At a robot's elbow, two side plates run from the end of the upper arm to the hinge. On one side a camera pole, fixed to the forearm, sweeps through the plate's space. Design that side plate.

Datum: the elbow axis, on the arm's mid-plane; x points away from the upper arm, y to the side where the pole comes.

- Upper arm's end plate: 20 thick, 80 wide, centred at x = -160. Its edge lies 57 mm from the mid-plane, with M6 threads at y = ±12.
- Bearing 6003 (17 × 35 × 10), outer face 67 from the mid-plane, put in from outside. A 29.6 spacer comes from inside; a cap has four M4 screws on a circle of 50.
- The forearm turns within 52 of the mid-plane at the hinge, and within 54 from 75 mm out, where its end plate passes the side plate as the elbow folds.
- Pole socket: 42 across, 82 from the axis. It comes nearest at x = -71, y = 41, and needs 2 mm of air.
- Load at the bearing: 2.5 kN along x.

Two a year, for outdoor use.

I mill this from 12 mm 6061-T6, lying from 55 to 67 mm off the mid-plane. That clears the turning forearm by 3 mm at the hinge, but by only 1 mm where the forearm's end plate passes.

The pole's socket decides the outline. A hollow of 24 mm radius, centred where the socket comes nearest, leaves 3 mm of air all round it. About 55 mm of height remains below the hollow. Its middle lies some 10 mm off the line of force, so 2.5 kN gives 4 MPa of pull and about 4 MPa of bending. The notch costs no strength that matters.

At the root a groove 2 deep takes the end plate's edge, so the joint's torque bears on the groove's walls and not on the screws. Two M6 heads are sunk 6.2. The bearing's seat is 10 deep, against a 2 mm shoulder with a 30 mm hole for the spacer.

CAD program (CadQuery, mm):

```python
"""Notched cheek. The elbow's upper cheek leaves room for the camera pole.
z = 0 is its inner face, 55 off the arm's mid-plane, and z points outward."""

import math
import cadquery as cq

SIDES = (1, -1)
CLEAR = {3: 3.4, 4: 4.5, 5: 5.5, 6: 6.6, 8: 9, 10: 11, 16: 17.5}  # ISO 273 medium
SINK = {3: 6.5, 4: 8, 5: 10, 6: 11, 8: 15}  # counterbores for ISO 4762
BEARINGS = {"6005": (25, 47, 12), "6003": (17, 35, 10), "6000": (10, 26, 8), "6800": (10, 19, 5), "7906": (30, 47, 9)}
LEAD_IN = 0.5
GROOVE = 2  # how deep a plate or bar stands in its neighbour
TIGHT = 0.02
CHEEK_T = 12
UPPER_L = 550
LINK_W = 80
LINK_T = 20
END_AT = 400
EDGE_SCREW = 12
ELBOW_BOLTS = 50
POLE_X = -82
SOCKET_D = 42
ELBOW_RANGE = (30, 150)


def outline(*circles):
    """The outline that runs anticlockwise round circles (x, y, r); a negative r is a hollow."""
    normals = []
    for (x1, y1, r1), (x2, y2, r2) in zip(circles, circles[1:] + circles[:1]):
        normals.append(math.atan2(y2 - y1, x2 - x1) - math.acos((r1 - r2) / math.hypot(x2 - x1, y2 - y1)))
    spot = lambda c, a: (c[0] + c[2] * math.cos(a), c[1] + c[2] * math.sin(a))
    wire = cq.Workplane("XY").moveTo(*spot(circles[0], normals[-1]))
    for i, (c, come, go) in enumerate(zip(circles, normals[-1:] + normals[:-1], normals)):
        sweep = (go - come) % math.tau - (math.tau if c[2] < 0 else 0)
        if i:
            wire = wire.lineTo(*spot(c, come))
        wire = wire.threePointArc(spot(c, come + sweep / 2), spot(c, go))
    return wire.close()


END_MID = END_AT - LINK_T / 2 - UPPER_L
CHEEK_SUNK = 6.2

side, turn = LINK_W / 2 - 3, math.radians(ELBOW_RANGE[1])
notch = [
    (-20, 20, 12),
    (-POLE_X * math.cos(turn), -POLE_X * math.sin(turn), -SOCKET_D / 2 - 3),
    (END_MID + 40, side - 9, 12),
]
cheek = outline(
    (0, 0, 34),
    *notch,
    (END_MID - 13, side, 3),
    (END_MID - 13, -side, 3),
    (END_MID + 40, -side, 3),
).extrude(CHEEK_T)

# the groove and screws for the link plate
groove = (
    cq.Workplane("XY")
    .box(LINK_T + 0.1, 2 * LINK_W, GROOVE, centered=(True, True, False))
    .translate((END_MID, 0, 0))
)
cheek = (
    cheek.cut(groove)
    .faces(">Z")
    .workplane(origin=(0, 0, 0))
    .pushPoints([(END_MID, s * EDGE_SCREW) for s in SIDES])
    .cboreHole(CLEAR[6], SINK[6], CHEEK_SUNK)
)

# a 6003 from the outer face, with a lead-in and the threads of its cap
result = (
    cheek.pushPoints([(0, 0)])
    .cboreHole(30, BEARINGS["6003"][1] - TIGHT, BEARINGS["6003"][2])
    .edges(cq.selectors.NearestToPointSelector((0, 0, CHEEK_T)))
    .chamfer(LEAD_IN)
    .faces(">Z")
    .workplane(origin=(0, 0, 0))
    .polarArray(ELBOW_BOLTS / 2, 45, 360, 4)
    .hole(4)
)
```
